- Job: one of two lower spacers between the plates of a carriage clock movement. It is also where the movement is held down to the case.
- Datum: inner face of the front plate. The back plate's inner face is at 28 mm. Both plates are 2.5 mm thick with a 3.5 mm reamed hole on the pillar's axis.
- The front plate stays on for good. The back plate comes off for cleaning and must go back without play.
- The case floor is 4.3 mm below the axis; the plates' lower edges stand on it. Two M2.5 screws come up through it at 7.6 and 20.4 mm, and their tips end 1.7 mm above the axis.
- Behind the back plate 10 mm is free.
- Load: up to 25 N through the two screws when the clock is snatched up.
- Indoors, visible through glass.
- 600 a year.

The pillar has to set 28 mm exactly, so both plates seat on turned shoulders. I turn it from C360 brass bar, which also takes gilding.

The front tenon is 3.53 mm, a press fit in the 3.5 mm hole. The rear one is 3.46 mm and slides. It stands 2.8 mm out of the back plate and is cross-drilled 1.2 mm for a 1 mm taper pin, which can be knocked out again. The hole's centre is 0.5 mm beyond the plate's face, so its edge lies 0.1 mm under the face, and the pin draws the plate tight. In a 1.1 mm hole with its edge level with the face, the pin would jam just as it touched the plate, and a plate 0.05 mm thin would keep 0.05 mm of play.

The body is 6.6 mm across and flares to 7.6 at the shoulders, which still clears the floor by 0.5 mm. Two cross holes are tapped M2.5 right through, giving the screws 5 mm of thread. At each hole the section modulus is about 12 mm³, so 12.5 N × 7.6 mm makes only 8 MPa. Tightening bends the pillar far more, as its body stands 1 mm clear of the floor: at 0.1 N·m each screw pulls about 200 N, which makes some 125 MPa. Half-hard bar takes that, but 0.3 N·m would bend it for good, so the screws are tightened to 0.1 N·m. A fine groove marks where each flare begins.

CAD program (CadQuery, mm):

```python
"""Lower pillar, along z. The front plate's inner face, the brief's datum, is at z = -12; the case floor lies toward -y."""

import cadquery as cq

TIGHT = 0.03
FREE = 0.04
FRONT_OUT, FRONT_IN, BACK_IN, BACK_OUT = -14.5, -12, 16, 18.5
MIDWAY = (FRONT_IN + BACK_IN) / 2
PILLAR_D = 6.6
TENON = 3.5
RING_W = 0.4
RING_DEEP = 0.15
PILLAR_RINGS = (FRONT_IN + 4.5, BACK_IN - 4.5)
HOLD_DOWN = (MIDWAY - 6.4, MIDWAY + 6.4)
TAPER_HOLE = 1.2
PILLAR_PIN = BACK_OUT + TAPER_HOLE / 2 - 0.1  # the hole's edge lies under the plate's face, so that the pin draws the plate tight


def ring(d, z):
    """A fine groove round a turned piece."""
    return (
        cq.Workplane("XY", origin=(0, 0, z - RING_W / 2))
        .circle(d / 2 + 0.5)
        .circle(d / 2 - RING_DEEP)
        .extrude(RING_W)
    )


def pillar_blank():
    seat, spigot, end = (TENON + TIGHT) / 2, (TENON - FREE) / 2, BACK_OUT + 2.8
    return (
        cq.Workplane("XZ")
        .moveTo(0, FRONT_OUT)
        .lineTo(seat - 0.2, FRONT_OUT)
        .lineTo(seat, FRONT_OUT + 0.2)
        .lineTo(seat, FRONT_IN)
        .lineTo(3.8, FRONT_IN)
        .lineTo(PILLAR_D / 2, PILLAR_RINGS[0])
        .lineTo(PILLAR_D / 2, PILLAR_RINGS[1])
        .lineTo(3.8, BACK_IN)
        .lineTo(spigot, BACK_IN)
        .lineTo(spigot, end - 0.6)
        .tangentArcPoint((spigot - 0.6, end), relative=False)
        .lineTo(0, end)
        .close()
        .revolve(360, (0, 0), (0, 1))
    )


def make_upper_pillar():
    pillar = pillar_blank()
    for z in PILLAR_RINGS:
        pillar = pillar.cut(ring(PILLAR_D, z))
    pin_hole = cq.Workplane("YZ").center(0, PILLAR_PIN).circle(TAPER_HOLE / 2).extrude(5, both=True)
    return pillar.cut(pin_hole)


hold_down_holes = (
    cq.Workplane("XZ")
    .pushPoints([(0, z) for z in HOLD_DOWN])
    .circle(2.5 / 2)
    .extrude(5, both=True)
)

result = make_upper_pillar().cut(hold_down_holes)
```
